A padded storage bench has a light frame, and this upright carries the seat's load from the top rail down to the bottom frame. Taking the bottom frame's upper face as datum, the top rail's underside is at 207 mm. Both rails offer two holes for 8 x 30 mm dowels, 22 mm apart along the wall and centred on the upright. The top rail is 25 mm thick, with its long edges eased by 1.5 mm. A plywood skin is glued to the outer face and a cloth lining hangs inside, with 26 mm between them. One sitter may put 900 N on a single upright. It stays dry, indoors; 160,000 are needed a year.

The job is plain compression between two doweled joints, so this is a length of planed pine with the grain upright, cross-cut to 207 mm and bored at both ends. Its 25 mm depth meets the skin and stops 1 mm short of the lining. The 45 mm width leaves about 7 mm of wood outside each dowel hole and gives the skin a broad strip for glue. The top rail's eased edges leave the end face a bearing 22 mm deep: 990 mm² less 103 mm² for the two holes is about 890 mm², so 900 N presses on the rail at 1.0 MPa, which matters more than the post's own strength because the rail is loaded across its grain. The holes are 8.1 mm wide and 16 mm deep: two facing holes leave 2 mm beyond a 30 mm dowel for glue. Both ends are alike, so the post can't be fitted upside down. The long edges are eased by 1.5 mm.

CAD program (FreeCAD, mm):

```python
"""Post, centred on the origin: the bottom frame's upper face is at z = -POST_H / 2, and x runs along the wall."""

import FreeCAD as App
import Part
from FreeCAD import Vector

BOX_H = 284
COVER = 1  # thickness
RAIL_T, RAIL_W, TOP_RAIL_H = 25, 45, 50
ARRIS = 1.5  # radius of the post's eased long edges
FRAME_H = BOX_H - 2 * COVER
POST_H = FRAME_H - RAIL_T - TOP_RAIL_H
DOWEL_HOLE = 8.1
DOWEL_DEEP = 16
PAIR = (-11, 11)  # two dowels to a joint

post = Part.makeBox(RAIL_W, RAIL_T, POST_H, Vector(-RAIL_W / 2, -RAIL_T / 2, -POST_H / 2))
long_edges = [e for e in post.Edges if e.BoundBox.ZLength > POST_H / 2]
post = post.makeFillet(ARRIS, long_edges)

holes = []
for d in PAIR:
    for z in (POST_H / 2 - DOWEL_DEEP, -POST_H / 2):
        holes.append(Part.makeCylinder(DOWEL_HOLE / 2, DOWEL_DEEP, Vector(d, 0, z)))

result = post.cut(holes)
Part.show(result)
```
